Inside a robot's forearm a hollow shaft turns the wrist by 180° each way and carries its cables, a bundle of up to 15 mm. This part is the shaft's middle: it spans 764 mm between the shoulders of two steel end pieces, which will be turned to suit its section and permanently joined to it. The cast bore round it narrows to 80 mm. The drive puts in up to 281 N m of torque; with acceleration, the overhung wrist and load add up to 400 N m of bending at the front end, which reverses as the shaft rolls. It runs dry and enclosed, for years of two-shift work. We build 200 shafts a year.

Fatigue at the front joint sizes this piece. I take a full-penetration butt weld, which lasts at a stress range of about 52 MPa (category 71).

In an 80 mm cast bore, 70 mm outside leaves 5 mm all round for the casting's tolerance. At that diameter the wall decides:

- **4 mm:** 400 N m gives ±31 MPa, a range of 62 MPa, which fails.
- **5 mm:** just reaches the limit.
- **6 mm:** ±22.5 MPa, a range of 45 MPa.

So the tube is 70 × 6 mm. Torque adds only 8 MPa of shear, and twists the tube by 0.12° at the peak. The 58 mm bore passes the cable bundle with room to spare.

Precision tube in S355 comes in this section and welds well, so it is only sawn square to 764 mm. It is blackened after welding.

The model, in build123d:

```python
"""Roll tube."""

from build123d import *

J4_OUTPUT_X = 304
ROLL_TUBE_D = 70
ROLL_TUBE_WALL = 6
ROLL_FLANGE_T = 12
ROLL_TUBE_END = 1100
WELD_NECK = 20
X, Y, Z = Vector(1, 0, 0), Vector(0, 1, 0), Vector(0, 0, 1)


def facing(way, at=(0, 0, 0), turn=0):
    """A place whose z points along way."""
    return Plane(at, x_dir=Y if abs(way.X) > 0.99 else X - way * way.X, z_dir=way).location * Rot(0, 0, turn)


def on(axis, station, points):
    """Points of a plane square to an axis, in space."""
    return [Vector(station, u, v) if axis.X else Vector(u, station, v) if axis.Y else Vector(u, v, station) for u, v in points]


def outline(*points):
    """A polygon; a third number rounds that corner."""
    with BuildSketch() as sketch:
        area = sum(a[0] * b[1] - a[1] * b[0] for a, b in zip(points, points[1:] + points[:1]))
        Polygon(*[p[:2] for p in (points if area > 0 else points[::-1])], align=None)
        for u, v, radius in (p for p in points if len(p) == 3):
            fillet(sketch.vertices().sort_by_distance((u, v, 0))[0], radius)
    return sketch.sketch


def spun(section, axis=Z, centre=(0, 0)):
    """A half section of (radius, station) revolved about an axis."""
    with BuildPart() as part:
        revolve(Plane.XZ * (section if isinstance(section, Sketch) else outline(*section)), Axis.Z)
    return facing(axis, on(axis, 0, [centre])[0]) * part.part


def tube(outside, inside, start, end, axis=Z, centre=(0, 0)):
    return spun([(inside / 2, start), (outside / 2, start), (outside / 2, end), (inside / 2, end)], axis, centre)


ROLL_TUBE_X = J4_OUTPUT_X + ROLL_FLANGE_T + WELD_NECK

with BuildPart() as part:
    add(tube(ROLL_TUBE_D, ROLL_TUBE_D - 2 * ROLL_TUBE_WALL, 0, ROLL_TUBE_END - ROLL_TUBE_X))

result = part.part
```
